- Sits at each end of a magnet rotor and takes the correction weight when the rotor is balanced.
- Datum: the core's end face and the shaft axis.
- Shaft seat 22.04 mm, steel; the ring must stay tight about 100 K above room temperature.
- Core end: five pegs, 1.6 mm wide and 0.25 mm high, on a 42 mm circle.
- Magnets end at this face, up to 54 mm across; the stator bore round them is 55 mm.
- At the front a fixed hub, 50 mm across, stands 4.5 mm from the core.
- The shaft's collar, 25 mm across, ends 3.5 mm in front of the core; the front ring sits between them.
- Speed up to 3000 rpm.
- 24,000 a year.

The ring touches the magnets' ends, so it must not be magnetic, or it would short their flux. Brass C360 also turns and drills quickly, and the ring is parted from bar.

It is 3.5 mm thick, which fills the room between collar and core at the front and leaves 1 mm to the fixed hub. At 52 mm across it stays inside the rotor's 54 mm and clear of the stator.

Ten 3 mm holes go right through on the 42 mm circle. The core closes one end, and they become pockets for balancing putty. One pocket holds 25 mm³, which at 2 g/cm³ and a radius of 21 mm corrects about 1 g mm. The core's pegs stand in five of them, so the ring lies flat.

Brass grows more than steel. The 21.98 mm bore starts with 0.06 mm of grip and keeps about 0.04 mm when 100 K warmer.

The part in OpenSCAD (millimetres):

```openscad
// Balance ring. Both are pressed on from the rear, chamfered face first: the front ring meets the core at z = 0, the rear ring at z = balance_t.

$fn = 180;
eps = 0.01;

lead_in = 0.4;
core_seat_d = 22;
balance_d = 52;
balance_t = 3.5;
balance_pcd = 42;
balance_holes = 10;
balance_hole_d = 3;
balance_bore = core_seat_d - 0.02;  // brass grows more than the shaft, so it sits tighter than the core

module ring_body() {
    rotate_extrude()
        polygon([
            [balance_bore / 2, 0],
            [balance_d / 2, 0],
            [balance_d / 2, balance_t - lead_in],
            [balance_d / 2 - lead_in, balance_t],
            [balance_bore / 2 + lead_in, balance_t],
            [balance_bore / 2, balance_t - lead_in]
        ]);
}

difference() {
    ring_body();

    // Pockets for balancing putty
    for (i = [0 : balance_holes - 1])
        rotate([0, 0, i * 360 / balance_holes])
            translate([balance_pcd / 2, 0, -eps])
                cylinder(d = balance_hole_d, h = balance_t + 2 * eps);
}
```
